A robot brings dishes to restaurant tables on one fixed tray, 150 a year, and guests reach across it and lean on it. It needs a flat floor of at least 240 x 380 mm (the long side across), sides that keep bowls and a spill in, and no edge that can cut; 10 kg rides on it and the front edge may be leaned on with 200 N. From the tray's centre, two rails 60 mm wide support it 182 mm to either side, ending 75 mm ahead, and two sensors fixed flat to its underside reach 133 mm ahead and 203 mm to the side. Nothing may pierce the floor, and the outside may measure up to 360 x 530 mm.

Food and daily washing point to stainless 304, and a smooth pan without seams to drawing it from one 0.8 sheet.

The rails and sensors set the floor: its flat must reach 133 ahead and 212 to the side. A pan of 320 x 476 outside gives a flat of about 268 x 424, which just covers them.

The front edge lies 85 ahead of the rails. A flat 0.8 sheet there would see 200 x 85 = 17 N m on 51 mm³, or 335 MPa, and would stay bent. The pan's 44 deep sides take the load as upright walls instead, and they hold the bowls too.

An 11° draft, a 10 radius round the floor and 30 corners at the rim let the sheet flow into the die. The 9 wide rim is turned down at its edge to 4 below the top, which stiffens it and turns the cut edge away from hands above. Fingers that curl under the rim still meet that edge, and a square one on 0.8 sheet could cut them, so it is deburred and both its corners are rounded to 0.3 all the way round, which leaves only 0.2 of it flat.

The part in FreeCAD (millimetres):

```python
"""Tray."""

import math
import FreeCAD as App
import Part
from FreeCAD import Vector

TRAY_L = 320
TRAY_W = 476
TRAY_DEPTH = 44
TRAY_T = 0.8
TRAY_FLANGE, TRAY_DRAFT, TRAY_CORNER, TRAY_FLOOR_R, TRAY_LIP_R = 9, 11, 30, 10, 4
TRAY_EDGE_R, TRAY_EDGE_H = 3, 4  # the rim is turned down, so that its cut edge faces the ground
TRAY_EDGE_ROUND = 0.3  # on both corners of the cut edge, which fingers meet under the rim


def tray_form(depth=0):
    """What lies above the tray's upper face; with a depth, above a face that much lower."""
    draft = math.radians(TRAY_DRAFT)
    grown = depth * (1 / math.cos(draft) - math.tan(draft))
    height = TRAY_DEPTH - TRAY_T
    inset = height * math.tan(draft)
    w = TRAY_L - 2 * (TRAY_FLANGE - grown)
    h = TRAY_W - 2 * (TRAY_FLANGE - grown)
    r = TRAY_CORNER + grown
    top = panel(w, h, r, -depth)
    bottom = panel(w - 2 * inset, h - 2 * inset, r - inset, -depth - height)
    form = Part.makeLoft([top, bottom], True, True)
    floor = [e for e in form.Edges if abs(e.CenterOfMass.z + depth + height) < 0.001]
    form = form.makeFillet(TRAY_FLOOR_R + depth, floor)
    box_l, box_w = TRAY_L + 80, TRAY_W + 80
    box = Part.makeBox(box_l, box_w, 30 + depth, Vector(-box_l / 2, -box_w / 2, -depth))
    form = form.fuse(box).removeSplitter()
    lip = [
        e for e in form.Edges
        if abs(e.CenterOfMass.z + depth) < 0.001
        and abs(e.CenterOfMass.x) < TRAY_L / 2
        and abs(e.CenterOfMass.y) < TRAY_W / 2
    ]
    return form.makeFillet(TRAY_LIP_R + TRAY_T - depth, lip)


def panel(w, h, r, z=0):
    x, y = w / 2, h / 2
    k = r * (1 - math.sqrt(0.5))
    return Part.Wire([
        Part.makeLine(Vector(x, r - y, z), Vector(x, y - r, z)),
        Part.Arc(Vector(x, y - r, z), Vector(x - k, y - k, z), Vector(x - r, y, z)).toShape(),
        Part.makeLine(Vector(x - r, y, z), Vector(r - x, y, z)),
        Part.Arc(Vector(r - x, y, z), Vector(k - x, y - k, z), Vector(-x, y - r, z)).toShape(),
        Part.makeLine(Vector(-x, y - r, z), Vector(-x, r - y, z)),
        Part.Arc(Vector(-x, r - y, z), Vector(k - x, k - y, z), Vector(r - x, -y, z)).toShape(),
        Part.makeLine(Vector(r - x, -y, z), Vector(x - r, -y, z)),
        Part.Arc(Vector(x - r, -y, z), Vector(x - k, k - y, z), Vector(x, r - y, z)).toShape(),
    ])


def tray_outline(grown, z=0):
    return panel(TRAY_L + 2 * grown, TRAY_W + 2 * grown, TRAY_CORNER + grown, z)


tray = Part.Face(tray_outline(-TRAY_EDGE_R, 1)).extrude(Vector(0, 0, -(TRAY_DEPTH + 2)))
tray = tray.common(tray_form(TRAY_T))
tray = tray.cut(tray_form())

# the profile stands where the outline's first straight side begins
edge_y = TRAY_CORNER - TRAY_W / 2


def bend(radius, angle):
    a = math.radians(angle)
    return Vector(TRAY_L / 2 - TRAY_EDGE_R + radius * math.cos(a), edge_y, -TRAY_EDGE_R + radius * math.sin(a))


outer_r, inner_r = TRAY_EDGE_R, TRAY_EDGE_R - TRAY_T
outer_end = Vector(TRAY_L / 2, edge_y, -TRAY_EDGE_H)
inner_end = Vector(TRAY_L / 2 - TRAY_T, edge_y, -TRAY_EDGE_H)
edge = Part.Wire([
    Part.Arc(bend(outer_r, 90), bend(outer_r, 45), bend(outer_r, 0)).toShape(),
    Part.makeLine(bend(outer_r, 0), outer_end),
    Part.makeLine(outer_end, inner_end),
    Part.makeLine(inner_end, bend(inner_r, 0)),
    Part.Arc(bend(inner_r, 0), bend(inner_r, 45), bend(inner_r, 90)).toShape(),
    Part.makeLine(bend(inner_r, 90), bend(outer_r, 90)),
])
rim = tray_outline(-TRAY_EDGE_R).makePipeShell([edge], True, False)
tray = tray.fuse(rim).removeSplitter()
cut_edge = [e for e in tray.Edges if abs(e.CenterOfMass.z + TRAY_EDGE_H) < 0.001]
tray = tray.makeFillet(TRAY_EDGE_ROUND, cut_edge)

result = tray
Part.show(result)
```
